- Limits the turn of a thermostat's setting shaft to 270 degrees.
- Datum: the shaft's axis and the downward shoulder above the part.
- Shaft: 6.56 mm knurl, 1.9 mm long below the shoulder; its last 0.4 mm is rolled over to hold the part.
- Fixed stop finger: 6 mm wide, with flat sides 3 mm either side of a radial line, 8.5 to 9.5 mm from the axis. The sides reach from 0.3 mm above the shoulder to 2 mm below it, but from 1.2 mm below it upward the finger bends away from the axis: level with the shoulder it begins 9.1 mm out.
- Fixed walls begin 10.7 mm from the axis, behind the finger and opposite it.
- Above: a bush face 0.6 mm over the shoulder. Below: a tube 2.8 mm under it. The shaft travels 0.19 mm up and down.
- Load: 1 N m against either stop, by hand.
- Dry air in a machine cabinet.
- 300,000 a year.

A lug on a disc is enough, pierced and blanked in one compound die from 1.5 mm DC01 and zinc plated. The thickness fills the knurl and leaves 0.4 mm to roll over. The 6.5 mm hole is a press fit on the knurl.

The lug's two sides are not radial. Each runs 3 mm off the centre, at 45 degrees to the lug's middle line, so it meets the finger's side face to face. The two sides are 90 degrees apart, which leaves the 270 degrees of turn.

The lug reaches 10.3 mm from the axis, 0.4 mm short of the walls. At 1 N m it takes 1000/9 = 111 N. That force passes 4 mm from the middle of its root, which is about 5.5 mm wide, and stresses it to some 70 MPa. The inner corners have 1 mm radii, which still leave a straight edge over the finger's whole thickness. The disc itself is 15 mm across and clears the finger by 1 mm.

The part in CadQuery (millimetres):

```python
"""Stop washer. Its lug leaves the shaft a turn of SWEEP, and meets the stop finger's edges face to face.
The lower face is at z = 0; the upper one, at WASHER_T, lies against the shaft's shoulder."""

from math import cos, hypot, radians, sin, sqrt
import cadquery as cq

PLAY = 0.1
STOP_W = 6
SWEEP = 270
KNURL_D = 6.5
WASHER_D = 15
WASHER_T = 1.5
STOP_R = 10.3

half = radians(360 - SWEEP) / 2
apex = STOP_W / 2 / sin(half)
# length of the lug's flanks, from the apex to the rim at STOP_R
flank = sqrt(STOP_R**2 - (STOP_W / 2) ** 2) - apex * cos(half)
corner_x = apex + flank * cos(half)
corner_y = flank * sin(half)

lug = (
    cq.Workplane("XY")
    .moveTo(apex, 0)
    .lineTo(corner_x, -corner_y)
    .threePointArc((STOP_R, 0), (corner_x, corner_y))
    .close()
    .extrude(WASHER_T)
)

washer = (
    cq.Workplane("XY")
    .circle(WASHER_D / 2)
    .extrude(WASHER_T)
    .union(lug)
    .edges("|Z")
    .filter(lambda e: abs(hypot(e.Center().x, e.Center().y) - STOP_R) < PLAY)
    .fillet(0.2)
    .edges("|Z")
    .filter(lambda e: abs(hypot(e.Center().x, e.Center().y) - WASHER_D / 2) < PLAY)
    .fillet(1)
    .faces(">Z")
    .workplane(origin=(0, 0, 0))
    .hole(KNURL_D)
)

result = washer
```
